- Replaceable gripping face of a bench vise, one on each jaw; 8,000 a year.
- Seat: a step in the iron jaw, 127 mm wide and 21 mm high, open at the top. When the vise shuts, the two gripping faces meet 12.5 mm in front of the seat's back.
- Two M6 holes, tapped 13 mm deep, lie 40 mm either side of the middle, 10.5 mm above the step. M6 × 16 socket screws, with heads 10 mm across and 6 mm high, are to hand.
- Grips rough steel work with up to 13 kN, and must resist wear and hammer blows nearby.
- Should also hold a thin rod upright.

The face must be hard enough to bite steel, yet the piece mustn't crack when work is struck. Case-hardened 16MnCr5 gives both: 59 HRC in a case 0.7 mm deep, on a tough core.

It is milled from flat bar to 127 × 21 × 12.5 mm, and its back and edges are ground after hardening so that it beds on the seat. Over the whole back, 13 kN is only 5 MPa.

The teeth are 0.6 mm deep at 2 mm pitch, so the case covers their full height. Cross cuts every 5 mm break them up, and the work is held against sliding along the jaw as well. Counterbores 7.5 mm deep sink the screw heads 1.5 mm below the face and leave 5 mm of steel beneath them; each screw then has 11 mm in the iron. A V groove 3.5 mm deep, 55 mm from the middle and clear of the screws, takes the upright rod.

The model, in CadQuery:

```python
"""Jaw insert. Its back lies on z = 0 and its teeth point up."""

import cadquery as cq

M6_HOLE, M6_CBORE = 6.6, 11  # for ISO 4762 M6
JAW_W = 127
INSERT_T, INSERT_H, TOOTH_PITCH, TOOTH_DEPTH, TOOTH_ROWS = 12.5, 21, 2, 0.6, 10
VEE_Y, VEE_DEPTH = 55, 3.5  # the upright groove that holds a thin rod
CROSS_PITCH, CROSS_ROWS = 5, 25  # cross cuts of the serration
INSERT_SCREW_Y = 40
INSERT_CBORE = 7.5

insert = cq.Workplane("XY").box(JAW_W, INSERT_H, INSERT_T, centered=(True, True, False))

for plane, pitch, rows in (("YZ", TOOTH_PITCH, TOOTH_ROWS), ("XZ", CROSS_PITCH, CROSS_ROWS)):
    grooves = (
        cq.Workplane(plane, origin=(0, 0, INSERT_T))
        .rarray(pitch, 1, rows, 1)
        .polygon(4, 2 * TOOTH_DEPTH)
        .extrude(JAW_W, both=True)
    )
    insert = insert.cut(grooves)

vee = (
    cq.Workplane("XZ", origin=(VEE_Y, 0, INSERT_T))
    .polygon(4, 2 * VEE_DEPTH)
    .extrude(INSERT_H, both=True)
)
insert = insert.cut(vee)

insert = (
    insert.copyWorkplane(cq.Workplane("XY", origin=(0, 0, INSERT_T)))
    .pushPoints([(-INSERT_SCREW_Y, 0), (INSERT_SCREW_Y, 0)])
    .cboreHole(M6_HOLE, M6_CBORE, INSERT_CBORE)  # for ISO 4762 M6
)

result = insert
```
